- Closes the payload bay in the port side of a camera aeroplane; opened by hand, outdoors, at every hire.
- Datum, mm: x out from the aeroplane's centre plane, y aft from the nose, z up from the belly.
- Opening in the pod: y 199.8–400.2, z 43.8–110.2, corner radius 10.
- The pod's skin, which the door continues: x 45.8 at z 44, 47.9 at z 56, 50 from z 100 up; straight along y.
- A lip in the pod, its face at x 41, spans y 289–311 up to z 63. It holds a magnet Ø6 × 3, flush, at y 300, z 56.
- Swings outward about its top edge, to 120°, on a woven nylon tape 180 × 20 × 0.2, glued outside over the top seam at y 210–390, z 100–120: half on the door, half on the pod.
- Load: suction up to 300 Pa in flight.
- 3,000 a year.

Suction of 300 Pa on 200 × 66 mm pulls with 4 N. Taken about the top edge, the magnet must hold 4 × 33 / 54 = 2.4 N, which a pull test should confirm.

The door is moulded bead foam with a flat back at x 41, so it rests on the lip and draws straight off the core. Its outside follows the pod. That makes it 9 mm thick near the top and about 5 mm at the bottom edge.

A pin on the core forms the seat for a second 6 × 3 mm magnet, opposite the pod's. About 3.5 mm of foam remains over it. The outline is 199.6 × 65.6 mm, which leaves a gap of 0.4 mm all round.

A finger notch, 20 mm wide and 17 mm high, is cut through the lower edge at y 350, clear of the lip, so a finger can get behind the door.

The part in build123d (millimetres):

```python
"""Door."""

import math
from bisect import bisect
from functools import cache
from itertools import accumulate
from build123d import *

GLUE = 0.1  # added to the magnet's diameter, for the glue round it
SEAM = 0.4  # gap round doors, lids and the canopy
LOWER_BAY = [
    (95, 5, 102, 138, 120, 2, 2, 0),
    (98, 15, 76, 146, 114, 2.3, 2.1, 0),
    (107, 27, 48, 154, 107, 2.6, 2.3, 0),
    (125, 38, 24, 164, 102, 3, 2.4, 0),
    (155, 46, 8, 174, 100, 3.6, 2.6, 0),
    (195, 50, 1, 180, 100, 4, 2.7, 0),
    (300, 50, 0, 180, 100, 4, 2.7, 0),
    (405, 50, 1, 180, 100, 4, 2.7, 0),
    (455, 49, 4, 160, 86, 3.2, 2.7, 0),
    (505, 45, 11, 113, 66, 2.5, 2.5, 0),
    (560, 36, 27, 94, 61, 2.3, 2.3, 0),
    (590, 24, 41, 81, 61, 2.1, 2.1, 0),
    (602, 14, 47, 75, 61, 2, 2, 0),
]
CHINE_Z = 110
DOOR_Y, DOOR_Z, DOOR_X, DOOR_CORNER = (200, 400), (44, CHINE_Z), 41, 10
DOOR_MAGNET = (300, 56)
DOOR_NOTCH = (350, 20, 17)
MAGNET_D, MAGNET_T = 6, 3


def arc_points(half, high, power):
    """Thirteen evenly spaced points on half a superellipse."""
    turns = [k * math.pi / 400 for k in range(401)]
    fine = [Vector(half * math.copysign(abs(math.cos(t)) ** (2 / power), math.cos(t)), high * abs(math.sin(t)) ** (2 / power) * (0 < k < 400)) for k, t in enumerate(turns)]
    run = [0, *accumulate((b - a).length for a, b in zip(fine, fine[1:]))]
    spots = [(bisect(run, s := run[-1] * k / 12) - 1, s) for k in range(1, 12)]
    return [fine[0], *(fine[i] + (fine[i + 1] - fine[i]) * ((s - run[i]) / (run[i + 1] - run[i])) for i, s in spots), fine[-1]], run[-1] / 12


def section(y, half, z0, z1, mid, above, below, lean):
    plane, edges = Plane(origin=(0, y, mid), x_dir=(1, 0, 0), z_dir=(0, -math.cos(math.radians(lean)), -math.sin(math.radians(lean)))), []
    for high, power in ((z1 - mid, above), (z0 - mid, below)):
        points, step = arc_points(half, high, power)
        ways = [Vector(0, math.copysign(step, way * high), 0) for way in (1, -1)]
        edges.append(Edge.make_spline(points, ways, parameters=list(range(13)), scale=False))
    return Wire(edges).transform_shape(plane.reverse_transform)


def even(rows, count):
    """Rows at even steps, on curves that pass through the given ones and never overshoot them."""
    steps = [math.hypot(b[0] - a[0], max(abs(v - u) for u, v in zip(a[1:4], b[1:4]))) for a, b in zip(rows, rows[1:])]
    rates = [[(v - u) / h for u, v in zip(a, b)] for a, b, h in zip(rows, rows[1:], steps)]
    slopes = [rates[0], *([2 * p * q / (p + q) if p * q > 0 else 0 for p, q in zip(a, b)] for a, b in zip(rates, rates[1:])), rates[-1]]
    out = []
    for i in range(count):
        s, k = i * sum(steps) / (count - 1), 0
        while k < len(steps) - 1 and s > steps[k]:
            s, k = s - steps[k], k + 1
        t, h = s / steps[k], steps[k]
        out.append([(1 + 2 * t) * (1 - t) ** 2 * a + t * (1 - t) ** 2 * h * p + t * t * (3 - 2 * t) * b + t * t * (t - 1) * h * q for a, b, p, q in zip(rows[k], rows[k + 1], slopes[k], slopes[k + 1])])
    return out


def body(rows, count):
    return Solid.make_loft([section(*row) for row in even(rows, count)])


def middle(pair):
    return sum(pair) / 2


def length(pair):
    return pair[1] - pair[0]


@cache
def lower_skin():
    return body(LOWER_BAY, 40)


def arch(wide, high):
    """A notch for a finger, standing on the sketch's x axis."""
    with BuildSketch() as notch:
        with BuildLine():
            crown = ThreePointArc((wide / 2, high - wide / 2), (0, high), (-wide / 2, high - wide / 2))
            Polyline(crown @ 1, (-wide / 2 - 0.6, -1), (wide / 2 + 0.6, -1), crown @ 0)
        make_face()
    return notch.sketch


with BuildPart() as door:
    with BuildSketch(Plane.YZ.offset(DOOR_X)), Locations((middle(DOOR_Y), middle(DOOR_Z))):
        RectangleRounded(length(DOOR_Y) - SEAM, length(DOOR_Z) - SEAM, DOOR_CORNER - SEAM)
        with Locations((DOOR_NOTCH[0] - middle(DOOR_Y), -length(DOOR_Z) / 2)):
            add(arch(*DOOR_NOTCH[1:]), mode=Mode.SUBTRACT)
    extrude(amount=15)
    add(lower_skin(), mode=Mode.INTERSECT)
    with Locations(Plane.YZ.offset(DOOR_X)), Locations(DOOR_MAGNET):
        Cylinder(MAGNET_D / 2 + GLUE / 2, 2 * MAGNET_T, mode=Mode.SUBTRACT)

result = door.part
```
